In a wire clamp unit a bar swings through 110° between two cheeks, on a ball bearing in each. The cap keeps a bearing in its cheek.

Interfaces, from the swing axis and the cheek's outer face:
- The bearing, 24 mm outside and 6 mm wide, lies flush with the face. Its inner ring measures 15.8 mm over the shoulder and turns.
- A 12 mm journal passes out through the cap.
- The cheek is aluminium, 17 mm thick, flat round the bearing, and can be drilled.

Room: a pinion hub, 22 mm across, begins 6 mm out from the face. On one side a block begins 18 mm from the axis.

The bearing carries radial load; the cap sees only sideways knocks. Workshop air with copper clippings. Needed: 300 a year, one pattern for both cheeks.

The cap must overlap the outer ring and stay off everything that turns. A 21 mm hole covers the 24 mm ring by 1.5 mm all round and leaves 2.6 mm to the inner ring's shoulder. Copper clippings can get through that gap, so the cap alone does not protect the bearing. I therefore ask the clamp unit's designer to fit one with a seal on both sides, 6901-2RS. It has the same sizes, 12 mm bore, 24 mm outside and 6 mm wide, so cap and cheek stay as they are.

A flat plate does this, so I cut it from 5 mm S235 and drill the screw holes. At 5 mm it ends 1 mm short of the pinion hub.

The outline is a 34 mm square with 3 mm corners. Its edge lies 17 mm from the axis, 1 mm inside the neighbouring block. A square puts the four M3 screws in the corners, 13 mm each way, where they are 18.4 mm from the axis. Their threads then keep about 5 mm of aluminium between themselves and the bearing's seat. The pattern is symmetrical, so the same cap fits either cheek and either way up.

CAD program (build123d, mm):

```python
"""Bearing cap.

It is drawn at its place in the machine: x runs along the swing axis, out of the cheek, and z up.
The result's origin is the middle of the cap's lower edge, 17 mm below the swing axis and 2.5 mm out from the cheek's face.
"""

import functools
from typing import NamedTuple
from build123d import *

RIGHT = (1, 0, 0)
BACK = (0, 1, 0)
UP = (0, 0, 1)


def pm(half, centre=0):
    return (centre - half, centre + half)


def mid(span):
    return (span[0] + span[1]) / 2


def size(span):
    return span[1] - span[0]


def grid(*axes):
    """Every point with one value from each axis; an axis is a number or a list of them."""
    points = [()]
    for values in axes:
        points = [(*p, v) for p in points for v in (values if isinstance(values, (list, tuple)) else [values])]
    return points


def facing(at, way, x_way=None):
    """The place whose z axis points along way."""
    return Location(Plane(origin=at, x_dir=x_way or (BACK if way[0] else RIGHT), z_dir=way))


class Screws(NamedTuple):
    """A screw pattern. at: where each thread begins; way: toward the head; grip: what is clamped; sink: counterbore depth."""

    standard: str
    d: float
    length: float
    grip: float
    way: tuple
    at: list
    sink: float = 0


BUTTON = "ISO7380"
GRUB = "ISO4026"
PITCH = {3: 0.5, 4: 0.7, 5: 0.8, 6: 1, 8: 1.25, 10: 1.5, 16: 2}
CLEARANCE = {3: 3.4, 4: 4.5, 5: 5.5, 6: 6.6, 8: 9, 10: 11}
COUNTERBORE = {3: 6.5, 4: 8, 5: 10, 6: 11, 8: 15, 10: 18}
BEARING_6901 = (12, 15.8, 24, 6)  # bore, over the inner ring, outside, width; 6901-2RS, sealed against copper clippings
SWING_AXIS = (281, 851)
CHEEK_X = (388, 405)
CAP_X, CAP_HALF = (CHEEK_X[1], 410), 17
CAP_SCREWS = Screws(BUTTON, 3, 12, size(CAP_X), RIGHT, grid(CAP_X[0], pm(13, SWING_AXIS[0]), pm(13, SWING_AXIS[1])))
CUT = Mode.SUBTRACT
WAY = {"x": RIGHT, "y": BACK, "z": UP}


def section_plane(axis, at):
    return {"x": Plane.YZ.offset(at), "y": Plane.XZ.offset(-at), "z": Plane.XY.offset(at)}[axis]


def slab(axis, span, us, vs, radius, mode=Mode.ADD):
    """A rectangle with round corners, extruded."""
    with BuildSketch(section_plane(axis, span[0])) as section, Locations((mid(us), mid(vs))):
        RectangleRounded(abs(size(us)), abs(size(vs)), radius)
    extrude(section.sketch, size(span), WAY[axis], mode=mode)


def boss(axis, span, d, at=(0, 0), mode=Mode.ADD):
    with BuildSketch(section_plane(axis, span[0])) as section, Locations(*(at if isinstance(at, list) else [at])):
        Circle(d / 2)
    extrude(section.sketch, size(span), WAY[axis], mode=mode)


def bore(axis, span, d, at=(0, 0)):
    boss(axis, span, d, at, CUT)


@functools.cache
def screw_hole(standard, d, length, grip, sink):
    """Counterbore, clearance hole, thread two pitches past the tip, and the tap drill two pitches further."""
    tapped_to = grip - length - 2 * PITCH[d]
    with BuildPart() as hole:
        if standard == GRUB:
            boss("z", (-length - 1, sink), d)
        else:
            boss("z", (tapped_to, 0), d)
            boss("z", (tapped_to - 2 * PITCH[d], tapped_to), round(d - PITCH[d], 1))
            boss("z", (0, grip), CLEARANCE[d])
            if sink:
                boss("z", (grip, grip + sink), COUNTERBORE[d])
    return hole.part


def holes(*patterns, frame=Location()):
    """What a piece has of each screw pattern: clearance where it is clamped, thread where it takes the screw."""
    for screws in patterns:
        hole = screw_hole(*screws[:4], screws.sink)
        with Locations(*[frame * facing(at, screws.way) for at in screws.at]):
            add(hole, mode=CUT)


def done(builder, threads=(), datum=Vector()):
    """A piece that stands around its own origin, with its threads."""
    piece = builder.part
    piece.datum = datum
    piece.threads = [{**t, "from": tuple(t["from"] - datum), "to": tuple(t["to"] - datum)} for t in threads]
    return piece


def centred(builder, threads=()):
    """A piece drawn from the machine's sizes gets its origin in the middle of its underside; datum is where that lies in the machine."""
    box = builder.part.bounding_box()
    datum = Vector(round(box.center().X, 1), round(box.center().Y, 1), round(box.min.Z, 1))
    with BuildPart() as piece, Locations(-datum):
        add(builder.part)
    return done(piece, threads, datum)


with BuildPart() as p:
    slab("x", CAP_X, pm(CAP_HALF, SWING_AXIS[0]), pm(CAP_HALF, SWING_AXIS[1]), 3)
    bore("x", CAP_X, BEARING_6901[2] - 3, SWING_AXIS)
    holes(CAP_SCREWS)

result = centred(p)
```
